We need the shaft that drives three plungers, each with a 10 mm stroke, evenly spaced in the turn. Measure x from the middle plunger along the shaft.

- Connecting rods at x −35, 0 and 35: bore 40.05 mm, 14 mm wide. Each pushes with 4.33 kN, and any two can push at once.
- Ball bearings 25 x 62 x 17, inner faces at x ±49, ring corners 1.1 mm.
- Shaft seal for 25 mm, at x 69 to 76.
- Pulley hub from x 85 to 125, bore 24 mm, with a key 8 x 7 x 32 centred at 104. The belt pulls up to 700 N in any direction; torque is 23 N m.
- The blind end must stay inside x −76.

It runs at 1,750 rpm in splashed oil. Yearly need: 5,000.

The load turns over at every revolution, so this is a fatigue part: 42CrMo4, forged, turned, hardened and ground.

Three 40 mm eccentrics, 15 mm wide, stand 5 mm off the axis at 120°. The necks are 25 mm with 2 mm radii. Neck, radius and throw reach 19.5 mm, just inside the eccentric's 20 mm, so no radius breaks its running surface.

With two neighbouring rods loaded, the bearing reaction of 5.64 kN gives 5.64 x 50 − 4.33 x 27.5 = 163 N m at the middle eccentric's cheek. The belt can add 19 N m. Over 1,534 mm³ that is 119 MPa, before the rise in the radius.

Shoulders of 32 mm locate the bearings. An undercut 0.3 mm deep beside each lets the grinding wheel run out and the ring sit square. The journals are 25.01 mm for a press fit. The keyway is 7.97 mm wide, so the key sits tight.

CAD program (FreeCAD, mm):

```python
"""Crankshaft."""

import FreeCAD as App
import Part
from FreeCAD import Vector
from math import cos, radians, sin, sqrt

PITCH = 35
CYLINDERS = (-PITCH, 0, PITCH)
THROW = 5
PHASES = (210, 90, -30)
BEARING_X = 49
BEARING_W = 17
SHAFT_D, SHAFT_STEP, SHAFT_END, CENTRE_D = 24, 85, 125, 5.3
KEY_X, KEY_L, KEY_H, KEYWAY_W, KEYWAY_DEPTH = 104, 32, 7, 7.97, 4  # DIN 6885 A, keyway P9
ECCENTRIC_D, ECCENTRIC_W, NECK_D, NECK_R = 40, 15, 25, 2  # each eccentric stands clear of its necks and their radii all round
SHOULDER_D, SHOULDER_W, JOURNAL_D, UNDERCUT, UNDERCUT_W, UNDERCUT_R = 32, 2, 25.01, 0.3, 2.5, 1  # shoulder and k5 seat of a 6305


def eccentric(phase):
    """Its centre (y, z)."""
    return THROW * cos(radians(phase)), THROW * sin(radians(phase))


SHAFT_START, CHEEK_X = -BEARING_X - BEARING_W + 0.5, PITCH + ECCENTRIC_W / 2
NECKS = [(-BEARING_X + SHOULDER_W, -CHEEK_X), *[(x + ECCENTRIC_W / 2, x + PITCH - ECCENTRIC_W / 2) for x in CYLINDERS[:2]], (CHEEK_X, BEARING_X - SHOULDER_W)]

j, s, n, e = JOURNAL_D / 2, SHAFT_D / 2, NECK_D / 2, SHAFT_END
c, deep, shoulder, cheek = CENTRE_D / 2, CENTRE_D * sqrt(3) / 2, SHOULDER_D / 2, n + NECK_R + 0.2


def lines(*points):
    """The edges through points (x, z) of the half section."""
    return Part.makePolygon([Vector(x, 0, z) for x, z in points]).Edges


def corner(x, z, radius, side):
    """The radius between a face at x and the cylinder of radius z that runs from it to the given side."""
    k = radius * (1 - sqrt(0.5))
    return Part.Arc(
        Vector(x, 0, z + radius),
        Vector(x + side * k, 0, z + k),
        Vector(x + side * radius, 0, z),
    ).toShape()


def turn(edges):
    """The solid of a closed half section."""
    return Part.Face(Part.Wire(edges)).revolve(Vector(0, 0, 0), Vector(1, 0, 0), 360)


def seat(side):
    """The open half section of a bearing seat, from the axis up over the shoulder and out to the journal."""
    return [
        *lines(
            (side * (BEARING_X - SHOULDER_W), 0),
            (side * (BEARING_X - SHOULDER_W), shoulder),
            (side * BEARING_X, shoulder),
            (side * BEARING_X, j - UNDERCUT + UNDERCUT_R),
        ),
        corner(side * BEARING_X, j - UNDERCUT, UNDERCUT_R, side),
        *lines(
            (side * (BEARING_X + UNDERCUT_R), j - UNDERCUT),
            (side * (BEARING_X + UNDERCUT_W - 0.9), j - UNDERCUT),
            (side * (BEARING_X + UNDERCUT_W - 0.3), j),
        ),
    ]


drive_end = turn(
    seat(1)
    + lines(
        (BEARING_X + UNDERCUT_W - 0.3, j),
        (SHAFT_STEP - 1, j),
        (SHAFT_STEP, s),
        (e - 1, s),
        (e, s - 1),
        (e, c),
        (e - deep, 0),
        (BEARING_X - SHOULDER_W, 0),
    )
)
blind_end = turn(
    seat(-1)
    + lines(
        (-(BEARING_X + UNDERCUT_W - 0.3), j),
        (SHAFT_START + 1, j),
        (SHAFT_START, j - 1),
        (SHAFT_START, c),
        (SHAFT_START + deep, 0),
        (-(BEARING_X - SHOULDER_W), 0),
    )
)

parts = []
for x, phase in zip(CYLINDERS, PHASES):
    parts.append(Part.makeCylinder(ECCENTRIC_D / 2, ECCENTRIC_W, Vector(x - ECCENTRIC_W / 2, *eccentric(phase)), Vector(1, 0, 0)))
for x0, x1 in NECKS:
    parts.append(
        turn(
            [
                *lines((x0 - 1, 0), (x0 - 1, cheek), (x0, cheek), (x0, n + NECK_R)),
                corner(x0, n, NECK_R, 1),
                *lines((x0 + NECK_R, n), (x1 - NECK_R, n)),
                corner(x1, n, NECK_R, -1),
                *lines((x1, n + NECK_R), (x1, cheek), (x1 + 1, cheek), (x1 + 1, 0), (x0 - 1, 0)),
            ]
        )
    )
shaft = drive_end.multiFuse(parts + [blind_end]).removeSplitter()

r, z = KEYWAY_W / 2, s - KEYWAY_DEPTH
k0, k1 = KEY_X - KEY_L / 2 + r, KEY_X + KEY_L / 2 - r
outline = Part.Wire(
    [
        Part.LineSegment(Vector(k0, -r, z), Vector(k1, -r, z)).toShape(),
        Part.Arc(Vector(k1, -r, z), Vector(k1 + r, 0, z), Vector(k1, r, z)).toShape(),
        Part.LineSegment(Vector(k1, r, z), Vector(k0, r, z)).toShape(),
        Part.Arc(Vector(k0, r, z), Vector(k0 - r, 0, z), Vector(k0, -r, z)).toShape(),
    ]
)
keyway = Part.Face(outline).extrude(Vector(0, 0, KEY_H))

result = shaft.cut(keyway).removeSplitter()
Part.show(result)
```
